A tilting camera sits ahead of our drone's nose, in a fork split level with the tilt axis. Design the lower half, which also carries the whole fork; 150 a year.

Datum: tilt axis, at the camera's middle; x left, y rearward, z up. The camera is 66 wide and sweeps a radius of 31.
- Nose wall: flat at y 84; M3 screws from behind at x ±42, z −11.5 and −30.5; cable window 32 × 8 at z −11.5.
- Servo, on the left: case 22.8 × 12.2, from x 37.6 to 60.3; ears 32.3 long, 2.5 thick, outer face at x 44.4; shaft on the axis, 5.3 ahead of mid-case, in a collar 11.6 across; gear boss 5.6 across, 6.6 behind the axis; both reach in to x 33.6.
- Bearing, on the right: 15 across, x −35.5 to −39.5.
- Upper half: 2.2 screws from below at (±38.5, −12), (±57, 28), (±27, 55); spigots 4.2 across, 1 high, at the first pair.

Servo and camera leads run inside to the window. A hand may press the camera down with 50 N.

Bed, duct and supports in one piece call for sintered PA12; at 150 a year a mould would not pay.

The hand's 50 N acts 84 ahead of the nose wall: 4.2 N m. Two trusses, 3 thick at x ±42, take it to bolts 19 apart, so each upper bolt pulls 4,200 / 19 / 2 = 110 N. They screw into brass inserts in 8 mm bosses.

The cheeks are hollow, with walls of 2.5, and stand 34 from the middle, 1 clear of the camera. The throat lies at y 34, 3 behind its sweep. A post and a low rib stiffen each throat corner, where the cheeks bend; the leads pass over the rib. Even so, I estimate that with walls of 1 it would bear only about 21 N for long, 29 N short of the hand's 50 N. The cheeks and the throat therefore have walls of 2.5, and post and rib are thicker in step. The floor gains its 1.5 downward, the cheeks' outer walls outward, since the servo ends only 0.7 short of the left one, and the others into the hollow. Strength grows at least in step with the wall, so that gives 21 × 2.5 = 52 N, which must be tested. The upper half's designer is asked to bring its outer walls out by 1.5 as well, to x ±63.5, so that the halves stay flush.

Between the trusses a closed duct, 46 wide, leads the cables to the window.

The bed holds half of the servo and half of the bearing, and the upper half closes over both. One spigot seat is round and the other a slot, which forgives the sintered halves' spread.

The model, in CadQuery:

```python
"""Fork bottom. With the duct for the cables and the two trusses that carry the fork.

The brief counts from the tilt axis, which lies here at y -168, z 17.5.
"""

import math
import cadquery as cq

SIDES = (1, -1)
TAPPING_HEAD_ROOM = 4.8
TAPPING_WIDE = 2.8  # coarse clearance, for screws far apart between two sintered pieces
SPIGOT_D = 4.2
SPIGOT_SEAT = 1.2
SPIGOT_SLOT = 0.6
M3_INSERT_D = 4
FIT = 0.15  # a side, between sintered pieces
NOSE_Y = -84
TILT_Y, TILT_Z = -168, 17.5
FORK_X, FORK_INSIDE, FORK_H, FORK_WALL = 63.5, 34, 22.5, 2.5  # FORK_H is twice the lower half's depth; walls of 1 would bear only 21 N of the hand's 50
FORK_Y = (-184.5, -108)
FORK_THROAT_Y = -134
FORK_SCREWS = [(s * x, y) for s in SIDES for x, y in ((38.5, -180), (57, -140), (27, -113))]
FORK_SPIGOTS = FORK_SCREWS[::3][::-1]  # beside the bearing and beside the servo
THROAT_POST_D, THROAT_RIB = 6, (5, 5.5)  # a post in each corner of the throat, and a rib from it to the rear wall, low enough for the leads to pass
NECK_W, NECK_Z, NECK_WALL = 46, (0, 12), 1  # thicker walls would narrow the nose wall's cable window
TRUSS_X, TRUSS_T, TRUSS_BOLT_Z = 42, 3, (6, -13)
SERVO, SERVO_EAR_X, SERVO_AXIS = (22.8, 12.2), 44.4, 6.1  # 13 g micro servo
SERVO_EARS, SERVO_EAR_T, SERVO_UP, SERVO_DOWN = 32.3, 2.5, 6.8, 15.9
SERVO_COLLAR = (11.6, 4)
BEARING, BEARING_X = (10, 15, 4), 35.5  # 6700


def symmetric(half):
    """A whole outline from its left half."""
    return [*half, *[(-x, y) for x, y in reversed(half)]]


def block(x, y, z):
    """A box between two values on each axis."""
    low, high = tuple(min(v) for v in (x, y, z)), tuple(max(v) for v in (x, y, z))
    return cq.Workplane("XY", origin=low).box(*(b - a for a, b in zip(low, high)), centered=False)


def rod(a, b, d):
    """A cylinder from a to b."""
    way = cq.Vector(b) - cq.Vector(a)
    return cq.Workplane(cq.Plane(a, normal=way)).circle(d / 2).extrude(way.Length)


def span(width, middle=0):
    return middle - width / 2, middle + width / 2


def spigot_seats(first, second):
    """A round seat for the first spigot, and for the second a slot that points to it."""
    d = SPIGOT_D + 2 * FIT
    angle = math.degrees(math.atan2(second[1] - first[1], second[0] - first[0]))
    return (
        cq.Workplane("XY", origin=(0, 0, TILT_Z))
        .pushPoints([first])
        .circle(d / 2)
        .pushPoints([second])
        .slot2D(SPIGOT_SLOT + d, d, angle)
        .extrude(-SPIGOT_SEAT)
    )


def fork_form(inset):
    (front, rear), x, inner, z = FORK_Y, FORK_X - inset, FORK_INSIDE + inset, FORK_H / 2 - inset
    front, rear, bevel, rear_bevel = front + inset, rear - inset, 2.5 - 0.6 * inset, 5 - 0.6 * inset
    profile = (
        cq.Workplane("XZ")
        .polyline(symmetric([(x - bevel, TILT_Z + z), (x, TILT_Z + z - bevel), (x, TILT_Z - z + bevel), (x - bevel, TILT_Z - z)]))
        .close()
        .extrude(-front + 1)
    )
    return (
        cq.Workplane("XY", origin=(0, 0, TILT_Z - z))
        .polyline(symmetric([(inner, FORK_THROAT_Y + inset), (inner, front), (x - bevel, front), (x, front + bevel), (x, rear - rear_bevel), (x - rear_bevel, rear)]))
        .close()
        .extrude(2 * z)
        .edges("|Z")
        .edges(">>Y[-3]")  # the throat's corners
        .fillet(1 + inset)
        .intersect(profile)
    )


def fork_shell():
    """Both halves as one, with the servo's bed in the left cheek and the bearing's seat in the right."""
    heights = span(FORK_H, TILT_Z)
    servo_y = TILT_Y - SERVO_AXIS + SERVO[0] / 2

    def on_axis(a, b, d, y=0):
        return rod((a, TILT_Y + y, TILT_Z), (b, TILT_Y + y, TILT_Z), d)

    room = (
        fork_form(FORK_WALL)
        .cut(block((SERVO_EAR_X - SERVO_EAR_T - 1.6, SERVO_EAR_X + 1.6), (FORK_Y[0], servo_y + SERVO_EARS / 2 + 1.6), heights))
        .cut(block((-FORK_INSIDE, -BEARING_X - BEARING[2] - 1.3), span(BEARING[1] + 3, TILT_Y), heights))
    )
    for x, y in FORK_SCREWS:
        room = room.cut(rod((x, y, heights[0]), (x, y, TILT_Z), 7)).cut(rod((x, y, TILT_Z), (x, y, heights[1]), 5))
    return (
        fork_form(0)
        .cut(room)
        .cut(block((SERVO_EAR_X - SERVO_UP - FIT, SERVO_EAR_X + SERVO_DOWN + FIT), span(SERVO[0] + 2 * FIT, servo_y), span(SERVO[1] + 0.1, TILT_Z)))  # the halves close on the case
        .cut(block((SERVO_EAR_X - SERVO_EAR_T - FIT, SERVO_EAR_X + FIT), span(SERVO_EARS + 4 * FIT, servo_y), span(SERVO[1] + 0.1, TILT_Z)))
        .cut(on_axis(FORK_INSIDE - 1, SERVO_EAR_X, SERVO_COLLAR[0] + 0.3))
        .cut(on_axis(FORK_INSIDE - 1, SERVO_EAR_X, 6, 6.6))
        .cut(on_axis(FIT - BEARING_X, -BEARING_X - BEARING[2] - FIT, BEARING[1] + 0.02))
        .cut(on_axis(1 - FORK_INSIDE, -BEARING_X - BEARING[2] - 2, BEARING[1] - 1.6))
    )


low, rear = TILT_Z - FORK_H / 2, FORK_Y[1]
high_bolt, low_bolt = TRUSS_BOLT_Z

neck = (
    cq.Workplane("YZ", origin=(-NECK_W / 2, 0, 0))
    .polyline([(rear - 0.5, low), (NOSE_Y, NECK_Z[0]), (NOSE_Y, NECK_Z[1]), (rear, TILT_Z), (rear - 0.5, TILT_Z)])
    .close()
    .extrude(NECK_W)
)
inside = rear - FORK_WALL - 0.5  # the duct opens through the whole rear wall
duct = (
    cq.Workplane("YZ", origin=(NECK_WALL - NECK_W / 2, 0, 0))
    .polyline([(inside, low + FORK_WALL), (rear, low + FORK_WALL), (NOSE_Y, NECK_Z[0] + NECK_WALL), (NOSE_Y, NECK_Z[1] - NECK_WALL), (rear, TILT_Z - NECK_WALL), (inside, TILT_Z - NECK_WALL)])
    .close()
    .extrude(NECK_W - 2 * NECK_WALL)
)
lower_half = block((-FORK_X - 1, FORK_X + 1), (FORK_Y[0] - 1, rear + 1), (low - 1, TILT_Z))
part = fork_shell().intersect(lower_half).union(neck).cut(duct)

for side in SIDES:
    x, y = side * (FORK_INSIDE + FORK_WALL), FORK_THROAT_Y + FORK_WALL
    part = part.union(rod((x, y, low + 0.5), (x, y, TILT_Z), THROAT_POST_D))
    part = part.union(block(span(THROAT_RIB[0], x), (y, rear - 0.5), (low + 0.5, low + THROAT_RIB[1])))

    truss_origin = (side * TRUSS_X - TRUSS_T / 2, 0, 0)
    truss = (
        cq.Workplane("YZ", origin=truss_origin)
        .polyline([(-140, low + 0.5), (-121, -8), (NOSE_Y, low_bolt - 3), (NOSE_Y, high_bolt + 3), (rear, low + FORK_WALL - 0.5)])
        .close()
        .extrude(TRUSS_T)
        .edges("|X")
        .edges("<<Y[-2]")
        .fillet(4)
    )
    for window in (
        [(-130, 4.5), (-120.5, -4), (-114, 4.5)],
        [(-116, -5.5), (-98, -9.5), (-109, 3.5)],
        [(-105, 4.5), (-94.5, -8), (-94.5, 4.5)],
    ):
        truss = truss.cut(cq.Workplane("YZ", origin=truss_origin).polyline(window).close().extrude(TRUSS_T).edges("|X").fillet(1))
    part = part.union(truss)

    for z in TRUSS_BOLT_Z:
        part = part.union(rod((side * TRUSS_X, NOSE_Y - 9, z), (side * TRUSS_X, NOSE_Y, z), 2 * M3_INSERT_D))
        part = part.cut(rod((side * TRUSS_X, NOSE_Y - 7.5, z), (side * TRUSS_X, NOSE_Y, z), M3_INSERT_D))

part = part.cut(spigot_seats(*FORK_SPIGOTS))
for x, y in FORK_SCREWS:
    part = part.cut(rod((x, y, low), (x, y, TILT_Z), TAPPING_WIDE))
    part = part.cut(rod((x, y, low - 1), (x, y, TILT_Z - 3), TAPPING_HEAD_ROOM))

result = part
```
